- Seals the cover of a pool robot's battery box against water at 3 m, or 30 kPa, for years in chlorine.
- The cover has a spigot that slides into the case. The seal sits between them and is squeezed sideways, not endwise.
- All sizes from the common centre line: groove floor on the spigot 256.6 x 98.5 mm, corner radius 4.5; bore of the case 260.6 x 102.5 mm, corner radius 6.5; groove 3.5 mm wide.
- The case has a 20° lead-in.
- The box is opened for service, so the seal must come off and go back on by hand.
- 40,000 a year.

Groove floor and bore leave a gap of 2.0 mm. A round cord of 2.6 mm is squeezed by 0.6 mm, or 23 %, which leaves some reserve for moulding tolerances and for set over the years. The cord's section is 5.3 mm² in a groove of 7 mm², so it fills about three quarters and has room to spread.

I make it as a closed ring, already in its rectangular shape, along the middle of the gap: 258.6 x 100.5 mm with 5.5 mm corners. It then lies in the groove without pulling tight at the corners, and it has no glued joint to leak.

EPDM stands chlorinated water and keeps its spring. The ring is pressed and cured between two halves that part in its own plane. The flash therefore lies on the lines that meet floor and bore, where it seals, so the mould must close tightly and the flash be trimmed flush.

The part in build123d (millimetres):

```python
"""Battery gasket. Squeezed by 23 % between the floor of the cover's groove and the bore of the case.

Drawn in its place in the robot: the common centre line runs along y through x = 0, z = 71.25, and the ring lies across it at y = -145.95.
"""

import math
from build123d import *

BATTERY_X, BATTERY_MOUTH = 132, -141
GASKET_D, GASKET_FLOOR, GASKET_BORE, GASKET_GROOVE = 2.6, -0.5, 1.5, (3.2, 6.7)  # floor and bore from the case's inside, the groove from its mouth


def spot(axis, u, v, w):
    """The point (u, v) of a sketch that lies across an axis at w."""
    return Vector({"x": (w, u, v), "y": (u, w, v), "z": (u, v, w)}[axis])


def rect(u0, u1, v0, v1, r=0):
    return [(u0, v0, r), (u1, v0, r), (u1, v1, r), (u0, v1, r)]


def corners(points):
    """Each corner of an outline with its radius and the directions in and out."""
    flat = [Vector(p[0], p[1]) for p in points]
    for k, p in enumerate(flat):
        yield p, (*points[k], 0)[2], (p - flat[k - 1]).normalized(), (flat[(k + 1) % len(flat)] - p).normalized()


def grown(points, by):
    """An outline offset outward."""
    hand = math.copysign(1, sum(a[0] * b[1] - a[1] * b[0] for a, b in zip(points, [*points[1:], points[0]])))
    out = []
    for p, r, a, b in corners(points):
        q = p + Vector(a.Y + b.Y, -a.X - b.X) * (hand * by / (1 + a.dot(b)))
        out.append((q.X, q.Y, r and max(r + by * math.copysign(1, hand * a.cross(b).Z), 0.3)))
    return out


def sketch(axis, points, at=0):
    """A face across an axis from corners (u, v) or (u, v, radius)."""
    runs = []
    for p, r, a, b in corners(points):
        half = math.radians(a.get_angle(b)) / 2
        run = [p - a * r * math.tan(half), p + (b - a).normalized() * r * (1 / math.cos(half) - 1), p + b * r * math.tan(half)] if r else [p]
        runs.append([spot(axis, q.X, q.Y, at) for q in run])
    edges = []
    for run, following in zip(runs, [*runs[1:], runs[0]]):
        if len(run) > 1:
            edges.append(Edge.make_three_point_arc(*run))
        edges.append(Edge.make_line(run[-1], following[0]))
    return Face(Wire(edges))


def cord(axis, outline, at, d):
    """A round cord along an outline."""
    path = sketch(axis, outline, at).outer_wire()
    return Solid.sweep(Face(Wire.make_circle(d / 2, Plane(path @ 0, z_dir=path % 0))), path)


def battery_mouth(grow=0.0):
    """The inside of the case at its mouth."""
    return grown(rect(-BATTERY_X + 3.2, BATTERY_X - 3.2, 21.5, 121, 5), grow)


with BuildPart() as gasket:
    add(cord("y", battery_mouth((GASKET_FLOOR + GASKET_BORE) / 2), BATTERY_MOUTH - sum(GASKET_GROOVE) / 2, GASKET_D))

result = gasket.part
```
